A crop-spraying drone has a centre frame of two flat aluminium plates, each 3 mm thick. This part keeps them apart between the arm roots and further in, and gives screws from both sides something to hold.

- Distance between the plates' inner faces: 52 mm
- Each plate has a 5.5 mm hole on the part's axis
- An M5 screw enters from each end and reaches up to 11 mm past the plate's inner face
- Clamping force of each screw: about 3 kN
- Screws are removed in the field to reach the electronics, so threads must last
- Damp air, vibration from eight rotors
- 1,600 needed a year

The part is a short column with a thread in each end, so I turn it from 6061-T6 round bar. It is 52 mm long, which is the gap itself.

The bar is 7/16 in (11.11 mm). After a 0.4 mm chamfer, the ring that bears on the plate runs from the 5.5 mm hole to 10.3 mm, about 60 mm². At 3 kN that is 50 MPa, which neither the bar nor the plate minds.

Each end is tapped M5 to 13 mm, 2 mm more than the longest screw reaches, so no screw bottoms before it clamps. The drill goes on to 15.4 mm to give the tap room. That leaves 21 mm of solid bar between the two holes, so water can't pass through the column.

The part in CadQuery (millimetres):

```python
"""Frame spacer."""

import cadquery as cq

FRAME_HALF = 26  # from the arm axes to each centre plate
PITCH = {3: 0.5, 4: 0.7, 5: 0.8, 6: 1, 8: 1.25, 12: 1.5, 14: 1.5, 24: 1.5, 56: 2, 92: 3}


def tap_drill(d):
    return round(d - PITCH[d], 1)


SPACER_D = 11.112

length = 2 * FRAME_HALF
d = 5
depth = 13

bar = cq.Workplane("XY").circle(SPACER_D / 2).extrude(length).edges("%CIRCLE").chamfer(0.4)
for end in ("<Z", ">Z"):
    bar = bar.faces(end).workplane().cboreHole(tap_drill(d), d, depth, depth + 3 * PITCH[d])

result = bar
```
